- Lies hidden behind the leading edge of a drone's left outer wing, where the upper and lower skins meet, and keeps their edges flush.
- Datum: the leading edge at the strip's inboard end. From there the edge runs straight, 39 mm aft in 400 outboard, while the chord falls from 455 to 378 mm.
- The section's outside is 1.9% of the chord above and 1.4% below the chord plane at 1% of the chord, and 4.0% and 2.5% at 4%.
- Both skins are 0.8 mm thick and meet at the chord plane; their trimmed edges are slightly uneven.
- The ribs leave 1.35 mm free inside the skins at the leading edge, and about 1.3 mm at 2% of the chord.
- Another strip ends at the datum; the wing tip's spigot starts 388 mm outboard.
- Air pressure at 30 m/s: about 4 N.
- 50 a year.

Two thin edges that only butt together would step and split, so this strip is glued inside both and bridges the seam.

It is a narrow channel whose curve changes all along its length. Sintered nylon follows that exactly, and no tool is needed for 50 a year.

The wall is 0.9 mm at the front. The hollow is set back with the front, so the flanks are thicker: 1.2 mm beside the front, and at the rear edges 1.1 mm above and 1.0 mm below. With 0.15 mm of glue outside, the strip touches the ribs at the front and clears them by up to 0.1 mm at its rear edges, so it fills the room they leave free. The channel reaches back 1.9% of the chord (opposite 1.8% on the skins' outside), about 9 mm from the leading edge at the inboard end and 7 mm at the outer. That is enough glue for a load of 4 N.

Its front is cut back by 0.3 mm, which makes room for uneven trimmed edges and a bead of glue. It is 379 mm long and so ends 9 mm short of the tip's spigot.

CAD program (CadQuery, mm):

```python
"""Port outer nose strip, in the wing's frame: x runs outboard, y aft and z up from the chord plane. The brief's datum lies at (525.1, -125, 0)."""

import math
import cadquery as cq

SIDES = (1, -1)  # above and below the chord plane
BOND = 0.15  # bond line between a skin and what lies against it
THIN = 0.9  # the strip's wall at its front
WING = [(525, -125, 330), (925, -86, 292)]  # x, leading edge, trailing edge
WING_FOIL = ((0, 0, 0), (1, 1.9, 1.4), (4, 4, 2.5), (9, 6, 3.1), (16, 7.6, 3.3), (25, 8.7, 3.1), (36, 9, 2.6), (49, 8.3, 1.8),
             (64, 6.6, 1), (81, 3.9, 0.5), (100, 0.26, 0.3))
SKIN = 0.8
NOSE_FLAT = 0.3  # along a nose strip's front: room for the skins' trimmed rims and a bead of glue
WING_LAP, WING_LAP_X = 0.018, (525.1, 904)  # strip behind the nose's seam: share of the chord, and its ends


def wing_station(x):
    """The leading and trailing edge at x, in a straight line between the rows of WING."""
    a, b = WING
    share = (x - a[0]) / (b[0] - a[0])
    return a[1] + (b[1] - a[1]) * share, a[2] + (b[2] - a[2]) * share


def foil_curve(foil, side):
    """One side of a section of chord 1, whose parameter is the root of the place along the chord."""
    i = 1 if side > 0 else 2
    ways = [cq.Vector(0, foil[1][i] / 10), cq.Vector(2, 2.1 * (foil[-1][i] - foil[-2][i]) / (foil[-1][0] - foil[-2][0]))]
    return cq.Edge.makeSpline(
        [cq.Vector(row[0] / 100, row[i] / 100) for row in foil],
        tangents=ways,
        parameters=[math.sqrt(row[0] / 100) for row in foil],
        scale=False,
    )


CURVES = {side: foil_curve(WING_FOIL, side) for side in SIDES}


def foil_point(x, side, share, inset=0.0):
    """The point on one side of the section at x, at a share of its chord, set in by inset."""
    front, back = wing_station(x)
    chord = back - front
    at = CURVES[side].positionAt(math.sqrt(share), mode="parameter")
    way = CURVES[side].tangentAt(math.sqrt(share), mode="parameter")
    return cq.Vector(x, front + at.x * chord + way.y * inset, side * (at.y * chord - way.x * inset) if share else 0)


def foil_wire(x, inset=0.0, last=1.0):
    """The section at x up to a share of its chord."""
    above, below = ([foil_point(x, side, last * (k / 16) ** 2, inset) for k in range(17)] for side in SIDES)
    points = above[::-1] + below[1:]
    line = cq.Edge.makeSpline(points, parameters=list(range(len(points))))
    return cq.Wire.assembleEdges([line, cq.Edge.makeLine(points[-1], points[0])])


def panel(xs, inset=0.0, last=1.0):
    """A straight-tapered piece of wing between the sections at xs."""
    return cq.Workplane(obj=cq.Solid.makeLoft([foil_wire(x, inset, last) for x in xs], True))


xs = WING_LAP_X
inset = SKIN + BOND
lap = WING_LAP
beyond = (xs[0] - 0.05, xs[1] + 0.05)

hollow = panel(beyond, inset + THIN, 2 * lap).translate((0, NOSE_FLAT, 0))
behind_flat = (
    cq.Workplane("XY")
    .polyline(
        [(x, wing_station(x)[0] + inset + NOSE_FLAT) for x in beyond]
        + [(x, wing_station(x)[1]) for x in beyond[::-1]]
    )
    .close()
    .extrude(30, both=True)
)

result = panel(xs, inset, lap).cut(hollow).intersect(behind_flat)
```
